Shielded keystone jacks latch into this piece, which also joins their shells to one earth screw. It sits inside a painted steel channel. Sizes are in mm: height from the channel's middle, depth from its front, x to the right seen from behind.

- Jacks: 24 openings of 14.7 × 19.4 in 1.5 metal, lower edges at −8, metal's back 9 deep. Groups at x = ±54 and ±162, six at 17.3 pitch.
- Channel: 444.5 long, inner faces at heights ±20.3 and depth 1.5. The upper flange, 1.5 thick, has seven slots 13 × 2.1, 66 apart about x = 0, from 7.1 to 9.2 deep, each with a 3.5 × 1 notch in its front wall, 1.5 left of centre. The piece is swung in past the lower flange, until its front meets six pegs there, 2.5 across and 0.9 high, at x = ±43.45, ±130.35 and ±217.25. Stakes 4 wide and 1 high are then ploughed up from the flanges against its back: one behind each peg, and one in the upper flange at each arm.
- Two cable arms, at x = ±217.25: tenons 7 × 1.5, upright, centred at heights 7.75 and −4.75.
- Earth: M3 screw from behind, 7 mm lug.
- Loads: 50 N rearward on any jack; 15 N down or sideways on each arm, 116 behind.
- 30,000 a year, dry rooms.

The jacks set the sheet at 1.5 mm, and their shells need bare metal to touch. I choose DC01 steel, nickel-plated after cutting so that the window edges conduct too. A progressive die pierces all 24 windows at one station, which keeps them on one datum.

Seven tabs, 9.5 mm wide, end flush with the flange's outside. Once in their slots they are punched down by 0.75 mm, which spreads them into the notches and wedges them. The ends are bent forward as legs that stand on the channel's inner face and stiffen the plate. Their lower corners are cut back 3 mm to swing in over the flange.

The arms' tenons pass through mortises 1.7 mm wide, and are riveted over on the front. The lower mortise is 7.5 mm long; the upper one runs on to 13 mm.

A plain hole would give the earth screw 1.5 mm of thread, or three turns. A collar drawn 1.3 mm forward makes that 2.8 mm. It sits below a web between two windows, where the lug clears both.

The model, in FreeCAD:

```python
"""Jack frame. The plate that the jacks latch into; two legs stiffen its ends and stand on the face."""

import FreeCAD as App
import Part
from FreeCAD import Vector

HEIGHT = 43.65
FACE_T = 1.5
BODY_W = 444.5
GROUPS, PORTS, GROUP_PITCH, PORT_PITCH = 4, 6, 108, 17.3
NOSE, CATCH_WINDOW, WINDOW_R = (14.5, 16), (14.7, 19.4), 0.3
CATCH_Z = (CATCH_WINDOW[1] - NOSE[1]) / 2  # a jack that lies on the lower catch edge has its nose at half the height
FRAME_T, FRAME_R, FRAME_BACK = 1.5, 1, -9
FRAME_FRONT = FRAME_BACK + FRAME_T
FRAME_GAP = 0.25  # to each flange, for the powder coat and the scatter of the bends
FRAME_H = HEIGHT - 2 * (FACE_T + FRAME_GAP)
LEG_CORNER, LEG_CUT = 2, 3  # the legs stand on the face, and are cut back to swing in over the lower flange
TABS, TAB_PITCH = 7, 66
TAB_W, TAB_X, TAB_H = 9.5, 1.2, FRAME_GAP + FACE_T
TAB_SLOT = (13, 2.1)
TAB_GAP = 0.2  # behind each tab, for the powder coat on the slot's wall and under the legs
TAB_SLOT_Y = FRAME_BACK - TAB_GAP + TAB_SLOT[1] / 2
NOTCH_W, NOTCH_D, NOTCH_R, NOTCH_X = 3.5, 1, 0.8, -1.5
TAB_DENT = 0.75  # a punch flattens each tab at the notch until it fills the notch
EARTH_X, EARTH_Z = 179.3, -14.3
ARM_T = 1.5
SPAN = 433
MORTISE, TENON_ZS = (1.7, 7.5), (7.75, -4.75)
SLOT_TOP = 17  # the upper mortise runs on upward, so that the lower alone stops the arm from rising; it ends short of the flange
THREAD = 3
FRAME_COLLAR = 1.3

X, Y, Z = Vector(1, 0, 0), Vector(0, 1, 0), Vector(0, 0, 1)


def row(count, pitch):
    return [(i - (count - 1) / 2) * pitch for i in range(count)]


GROUP_XS, TAB_XS = row(GROUPS, GROUP_PITCH), row(TABS, TAB_PITCH)
PORT_XS = [group + x for group in GROUP_XS for x in row(PORTS, PORT_PITCH)]
ARM_X = (SPAN + ARM_T) / 2
RUN_ON = SLOT_TOP - TENON_ZS[0] - MORTISE[1] / 2
MORTISES = [(TENON_ZS[0] + RUN_ON / 2, MORTISE[1] + RUN_ON), (TENON_ZS[1], MORTISE[1])]

staked = True


def fillet_along(shape, radius, axis, y=None):
    """Fillets the edges parallel to the axis, or only those of them that lie at y."""
    edges = []
    for edge in shape.Edges:
        ends = [vertex.Point for vertex in edge.Vertexes]
        if len(ends) != 2 or (ends[1] - ends[0]).cross(axis).Length > 1e-5:
            continue
        if y is None or all(abs(end.y - y) < 1e-5 for end in ends):
            edges.append(edge)
    return shape.makeFillet(radius, edges)


def sheet_block(x, z, width, height):
    """A block as thick as the sheet, centred on x and z, with rounded corners."""
    block = Part.makeBox(width, FRAME_T, height, Vector(x - width / 2, FRAME_BACK, z - height / 2))
    return fillet_along(block, WINDOW_R, Y)


# bent sheet
inside_w = BODY_W - 2 * FRAME_T
inside = Part.makeBox(inside_w, -FRAME_FRONT, FRAME_H, Vector(-inside_w / 2, FRAME_FRONT, -FRAME_H / 2))
inside = fillet_along(inside, FRAME_R, Z, FRAME_FRONT)
frame = Part.makeBox(BODY_W, -FACE_T - FRAME_BACK, FRAME_H, Vector(-BODY_W / 2, FRAME_BACK, -FRAME_H / 2))
frame = fillet_along(frame, FRAME_R + FRAME_T, Z, FRAME_BACK).cut(inside)

# lower corners
corner_w = FRAME_T + FRAME_R
corners = [
    Part.makeBox(
        2 * corner_w,
        -FRAME_BACK,
        2 * LEG_CUT,
        Vector(side * BODY_W / 2 - corner_w, FRAME_BACK, -FRAME_H / 2 - LEG_CUT),
    )
    for side in (1, -1)
]
frame = fillet_along(frame.cut(corners), LEG_CORNER, X, -FACE_T)

# tabs
tabs = [sheet_block(at + TAB_X, FRAME_H / 2, TAB_W, 2 * TAB_H) for at in TAB_XS]
frame = frame.fuse(tabs).removeSplitter()


def notch_fill(depth):
    back, length = TAB_SLOT_Y - TAB_SLOT[1] / 2, TAB_SLOT[1] + NOTCH_D
    fills = []
    for at in TAB_XS:
        corner = Vector(at + NOTCH_X - NOTCH_W / 2, back, HEIGHT / 2 - depth)
        fill = Part.makeBox(NOTCH_W, length, depth, corner)
        fills.append(fillet_along(fill, NOTCH_R, Z, back + length))
    return fills


if staked:  # each tab spreads into its notch and against the rear wall, and wedges itself in the slot
    frame = frame.fuse(notch_fill(FACE_T)).cut(notch_fill(TAB_DENT))

# catch windows and mortises
windows = [sheet_block(x, CATCH_Z, *CATCH_WINDOW) for x in PORT_XS]
mortises = [sheet_block(x, z, MORTISE[0], length) for z, length in MORTISES for x in (ARM_X, -ARM_X)]
frame = frame.cut(windows + mortises)

# tapped collar for the earth screw
collar = Part.makeCylinder((THREAD + FRAME_T) / 2, FRAME_COLLAR, Vector(EARTH_X, FRAME_FRONT, EARTH_Z), Y)
thread = Part.makeCylinder(THREAD / 2, FRAME_COLLAR + FRAME_T, Vector(EARTH_X, FRAME_BACK, EARTH_Z), Y)
frame = frame.fuse(collar).cut(thread)

result = frame.removeSplitter()
Part.show(result)
```
